Design the housing of a cam indexer; 300 a year. Heights are from the bed, distances from the vertical table axis.

- Bed: four M12 bolts, 330 x 275.
- Fixed column: 172 foot at height 32, 100 spigot, eight M10 screws from below on 135.
- Input: two 148 cartridges on a level line 179.75 out, 119.83 up. Their 160 x 6 flanges push outwards with 10 kN, 98 from the middle; their ends lie at 150. An M8 screw and 6 mm shoe lock each at two points on the table side.
- Motor plates: four M8 on 170 round each cartridge.
- Guards: eight M8 on 365.
- Table seal: 290 x 16, under a table at 251.

Inside turn a 200 x 134 cam, its ends tapered to 188, put in from above, and rollers reaching 111 out at height 120. The column brings in 14.7 kN sideways at height 265 and 10.8 kN down. It holds oil, with G1/2 filler and sight glass and a G1/4 drain.

The housing must join two crossed axes stiffly and hold oil, so I cast it in iron in one piece. At 300 a year a sand pattern and core are worth having. After stress relief both axes are bored in one holding.

The back and side walls round the table's axis are 25 mm thick, apart from screw holes and the sunk seats of the oil fittings. Beside the cam the wall is 52 mm between the machined faces, which gives each cartridge a long seat. The flange seats are back-faced to 166 mm, so the thrust lands on machined metal.

The cam room leaves 5 mm below and in front of the cam. The 280 mm well passes the cam's 231 mm diagonal. The floor is 30 mm thick, rises to 32 under the column and slopes towards the cam, where the drain opens.

Two of the four M8 holes on each side are threaded 28 mm deep, so a lock screw sits below the motor plate's screw. The shoe holes slant by 10 degrees, which lets the drill in through the mouth of the bore. The feet are 33 mm thick.

CAD program (CadQuery, mm):

```python
"""Housing."""

import cadquery as cq
from math import cos, radians, sin, tan

CENTRES, AXIS_Z = 180, 120
EDGE = 1.5
LEAD = 1
LEAD_L = 3
G14, G12 = 13.16, 20.96  # ISO 228 G1/4 and G1/2
PITCH = {6: 1, 8: 1.25, 10: 1.5, 12: 1.75, 65: 2, 120: 2, G14: 1.337, G12: 1.814}
SCREWS = 8
CLEAR_D = 11
CBORE_D = 18
M8 = 8
M8_DEPTH = 12
UNDER_TAP = 5
UNDER_REAM = 1
BETWEEN = 180 / SCREWS
HALF, HEIGHT, CORNER, STEP_Y = 180, 240, 97, -90
BOX_HALF, BOX_FRONT, BOX_INSET, BOX_R = 150, -300, 3, 15
FOOT_H, FOOT_CORNER, FOOT_R, FOOT_HOLE, FOOT_X, FOOT_Y = 33, 145, 10, 14, 165, 137.5  # for M12 bolts
BOSS_D, BOSS_Z, TOP_CIRCLE, SIDE_CIRCLE = 330, 250, 365, 170
WALL, FLOOR, CAST_R, ROOM_R, WELL_D, TUNNEL_HALF, VAULT_R = 25, 15, 8, 20, 280, 95, 53  # cored inside
MAIN_FLOOR, PAD_D, PAD_Z, PAD_FOOT_D = 30, 184, 32, 300  # the floor that carries the column slopes down to the cam box
DRAIN_Y, DRAIN_Z = -163, 17
DRAIN_THREAD = 13
DRAIN_D = 10
DRAIN_L = 105
SIGHT_Z, FILLER_Z, PORT_SEAT_D, PORT_SEAT = 100, 195, 38, 8  # sunk into the back wall
THRUST_AT, THRUST_D = TUNNEL_HALF + 3, 166  # inside seats of the cartridges' flanges
TABLE_SEAL = (260, 290, 16)
CARTRIDGE_D = 148
ECCENTRIC = 0.3
MARK_ANGLE = -35
SEAT_Y, SEAT_Z = ECCENTRIC * cos(radians(MARK_ANGLE)) - CENTRES, AXIS_Z + ECCENTRIC * sin(radians(MARK_ANGLE))
SHOE_D = 6
SHOE_HOLE = 6.2
SHOE_ROOM = 16
SHOE_SLANT = 10
LOCK_AT = 21
LOCK_THREAD = 28
LOCK_ANGLES = (45, -45)
BASE_CIRCLE = 135
BASE_CBORE = 13
SPIGOT_D = 100
SIDE_FACES = [cq.Plane((side * BOX_HALF, SEAT_Y, SEAT_Z), (0, 1, 0), (side, 0, 0)) for side in (1, -1)]
LOCK_HOLES = [
    cq.Location(face) * cq.Location((0, 0, 0), (0, 0, 1), angle) * cq.Location((SIDE_CIRCLE / 2, 0, 0))
    for face in SIDE_FACES
    for angle in LOCK_ANGLES
]


def both_sides(half):
    return half + [(-x, y) for x, y in reversed(half)]


BODY_PLAN = both_sides([(BOX_HALF, -CENTRES), (BOX_HALF, STEP_Y), (HALF - EDGE, STEP_Y), (HALF, STEP_Y + EDGE),
                        (HALF, CORNER), (CORNER, HALF)])
FOOT_PLAN = both_sides([(HALF, -CENTRES), (HALF, FOOT_CORNER), (FOOT_CORNER, HALF)])


def turned(*section):
    """Revolves a half section of (diameter, z) corners about z."""
    half = [(d / 2, z) for d, z in section]
    return cq.Workplane("XZ").polyline(half).close().revolve(360, (0, 0, 0), (0, 1, 0))


def tap_drill(d):
    return round(d - PITCH[d] + 0.01, 1)


def blind_hole(d, depth, tapped=True):
    """The room of a tapped or reamed hole under z = 0, with its drilled end."""
    core, end = (tap_drill(d), depth + UNDER_TAP) if tapped else (d - 0.2, depth + UNDER_REAM)
    return turned((0, 0), (d, 0), (d, -depth), (core, -depth), (core, -end), (0, -end - core / 2 * tan(radians(20))))


def shoe_place(reach, shoe_at):
    return cq.Location((-reach, 0, -shoe_at), (0, 1, 0), 90 + SHOE_SLANT)


def lock_hole(d, depth, reach, shoe_at):
    """The room of a lock screw under z = 0, and of its shoe toward -x."""
    cross = turned((0, -SHOE_D), (SHOE_HOLE, -SHOE_D), (SHOE_HOLE, SHOE_ROOM),
                   (0, SHOE_ROOM + SHOE_HOLE / 2 * tan(radians(31))))
    return blind_hole(d, depth).union(cq.Workplane(obj=cross.val().moved(shoe_place(reach, shoe_at))))


def led_bore(d, depth):
    """The room of a bore under z = 0, with a lead-in for a seal."""
    return turned((0, 0), (d + 2 * LEAD, 0), (d, -LEAD_L), (d, -depth), (0, -depth))


def oil_room():
    """The cored inside of the housing"""
    section = (
        cq.Sketch()
        .rect(2 * TUNNEL_HALF, HEIGHT - 2 * FLOOR)
        .reset().vertices(">Y").fillet(VAULT_R)
        .reset().vertices("<Y").fillet(ROOM_R)
        .reset()
    )
    tunnel = (
        cq.Workplane("XZ", origin=(0, 0, AXIS_Z))
        .placeSketch(section)
        .extrude(-BOX_FRONT - FLOOR)
        .faces("<Y").edges().fillet(CAST_R)
    )
    well = (
        cq.Workplane("XY", origin=(0, 0, MAIN_FLOOR))
        .circle(WELL_D / 2)
        .extrude(BOSS_Z)
        .faces("<Z").edges().fillet(CAST_R)
    )
    return (
        cq.Workplane("XY", origin=(0, 0, MAIN_FLOOR))
        .polyline(both_sides([(HALF, STEP_Y), (HALF, CORNER), (CORNER, HALF)])).close()
        .offset2D(-WALL)
        .extrude(HEIGHT - FLOOR - MAIN_FLOOR)
        .edges("|Z").fillet(ROOM_R)
        .faces("|Z").edges().fillet(CAST_R)
        .union(tunnel)
        .union(well)
        .cut(turned((0, FLOOR), (PAD_FOOT_D, FLOOR), (PAD_D, PAD_Z), (0, PAD_Z)))
    )


room, m8, drain = oil_room(), blind_hole(M8, M8_DEPTH), blind_hole(G14, DRAIN_THREAD)
seal_seat, cartridge_seat = led_bore(*TABLE_SEAL[1:]), led_bore(CARTRIDGE_D, BOX_HALF - THRUST_AT)
drain_way = blind_hole(DRAIN_D, DRAIN_L - UNDER_REAM, tapped=False)
lock = lock_hole(M8, LOCK_THREAD, (SIDE_CIRCLE - CARTRIDGE_D) / 2, LOCK_AT)
feet = (
    cq.Workplane("XY")
    .polyline(FOOT_PLAN).close()
    .extrude(FOOT_H)
    .edges("|Z and <Y").fillet(FOOT_R)
    .faces(">Z").edges().chamfer(EDGE)
)
cam_box = (
    cq.Workplane("XY", origin=(0, BOX_FRONT / 2, AXIS_Z))
    .box(2 * BOX_HALF, -BOX_FRONT, HEIGHT - 2 * BOX_INSET)
    .edges().fillet(BOX_R)
)
boss = cq.Workplane("XY").circle(BOSS_D / 2).extrude(BOSS_Z).faces(">Z").edges().chamfer(EDGE)
housing = (
    cq.Workplane("XY")
    .polyline(BODY_PLAN).close()
    .extrude(HEIGHT)
    .faces(">Z").edges().chamfer(EDGE)
    .union(boss)
    .union(feet)
    .union(cam_box)
    .cut(room)
    .cut(seal_seat.translate((0, 0, BOSS_Z)))
)
top_screws = (
    cq.Workplane("XY", origin=(0, 0, HEIGHT))
    .polarArray(TOP_CIRCLE / 2, BETWEEN, 360, SCREWS)
    .eachpoint(lambda loc: m8.val().moved(loc), True)
)
base = cq.Workplane(cq.Plane((0, 0, 0), (1, 0, 0), (0, 0, -1)))
housing = (
    housing.cut(top_screws)
    .copyWorkplane(base).rarray(2 * FOOT_X, 2 * FOOT_Y, 2, 2).hole(FOOT_HOLE, FOOT_H)
    .copyWorkplane(base).hole(SPIGOT_D, PAD_Z)  # seat and screws of the column
    .copyWorkplane(base).polarArray(BASE_CIRCLE / 2, BETWEEN, 360, SCREWS)
    .cboreHole(CLEAR_D, CBORE_D, BASE_CBORE, PAD_Z)
    .cut(cq.Workplane("YZ", origin=(0, SEAT_Y, SEAT_Z)).circle(THRUST_D / 2).extrude(THRUST_AT, both=True))
)
for side in (1, -1):
    seat = cq.Plane((side * THRUST_AT, SEAT_Y, SEAT_Z), (0, 1, 0), (-side, 0, 0))
    housing = housing.cut(cq.Workplane(obj=cartridge_seat.val().moved(cq.Location(seat))))
for face in SIDE_FACES:
    side_screws = (
        cq.Workplane(face)
        .polarArray(SIDE_CIRCLE / 2, 45, 360, 4)
        .eachpoint(lambda loc: m8.val().moved(loc), True)
    )
    housing = housing.cut(side_screws)
for place in LOCK_HOLES:
    housing = housing.cut(cq.Workplane(obj=lock.val().moved(place)))
drain_place = cq.Location((-HALF, DRAIN_Y, DRAIN_Z), (0, 1, 0), -90)
for hole in (drain, drain_way):
    housing = housing.cut(cq.Workplane(obj=hole.val().moved(drain_place)))
housing = (
    housing.copyWorkplane(cq.Workplane("ZX", origin=(0, HALF, 0)))
    .pushPoints([(z, 0) for z in (SIGHT_Z, FILLER_Z)])
    .cboreHole(G12, PORT_SEAT_D, PORT_SEAT, WALL)
)

result = housing
```
